Needed: the deck of a 600 mm square welded cabinet, onto which a robot arm's cast base is bolted. 150 a year.

Datum: the deck's centre, x to the rear, angles from x.

- Below: a frame of 45 mm tube, flush with the 600 mm square.
- The base's foot has six M12 threads on Ø164, the first at 30°, screwed from below.
- Its six ears have 9 mm holes on Ø420 at 15°, 75°, 135°, 225°, 285° and 345°, for M8 from above.
- Two 8 mm pins locate it, at radius 135, at 120° and 300°.
- A cable bundle passes at (−122, 0) through a 60 mm gland.
- A marker post is held from below by an M8 screw at (222, 0).
- Four M8 lifting eyes, thread 13 mm long, stand at (±274, ±274).
- Overturning moment: 2,400 N m at worst.
- The base needs a seat flat within 0.1 mm.

Welding to the frame will pull any plate out of flat, so the seat has to be machined afterwards. I start with 15 mm S235, cut by laser with the 60 mm cable hole, and face it to 14 mm on the finished frame. That still gives the eyes' 13 mm threads their full length.

All fitting holes are made after facing, so that they are true to the seat: ten M8 threads, six 13.5 mm holes for the M12 screws, a 9 mm hole for the marker post and two holes reamed to 7.97 mm, in which the pins press.

The moment loads the worst M12 with about 4 × 2,400 / (6 × 0.164) = 9.8 kN, which such a screw carries easily. The plate itself is the softer member, since the foot pulls on it well inside the frame. A 0.5 mm chamfer breaks the upper edge.

The part in CadQuery (millimetres):

```python
"""Top plate."""

import math
import cadquery as cq

FRAME = 600
TUBE_R = 4.5
DECK_T = 14
EYE_AT = 274
EAR_AT = 210
EAR_ANGLES = (15, 75, 135, 225, 285, 345)
HARNESS_AT, HARNESS_HOLE, DOWEL_AT, DOWEL_WAY = (-122, 0), 60, 135, 120
BOLT_CIRCLE = 164
ZERO_AT = 222
DECK_EDGE = 0.5
CLEAR = {3: 3.4, 4: 4.5, 5: 5.5, 6: 6.6, 8: 9, 10: 11, 12: 13.5}


def polar(r, angle, centre=(0, 0)):
    return (centre[0] + r * math.cos(math.radians(angle)), centre[1] + r * math.sin(math.radians(angle)))


EARS = [polar(EAR_AT, a) for a in EAR_ANGLES]

plate = (
    cq.Workplane("XY")
    .box(FRAME, FRAME, DECK_T, centered=(True, True, False))  # mounting face after welding, flat within 0.1
    .edges("|Z").fillet(TUBE_R)
    .faces(">Z").edges().chamfer(DECK_EDGE)
)

result = (
    plate.faces(">Z").workplane(origin=(0, 0, DECK_T))
    .pushPoints([HARNESS_AT]).hole(HARNESS_HOLE)
    # base screws
    .pushPoints(EARS).hole(8)
    # eye bolts
    .rarray(2 * EYE_AT, 2 * EYE_AT, 2, 2).hole(8)
    # base dowels, a press fit
    .polarArray(DOWEL_AT, DOWEL_WAY, 360, 2).hole(7.97)
    # zero post's screw
    .pushPoints([(ZERO_AT, 0)]).hole(CLEAR[8])
    # pedestal bolts
    .polarArray(BOLT_CIRCLE / 2, 30, 360, 6).hole(CLEAR[12])
)
```
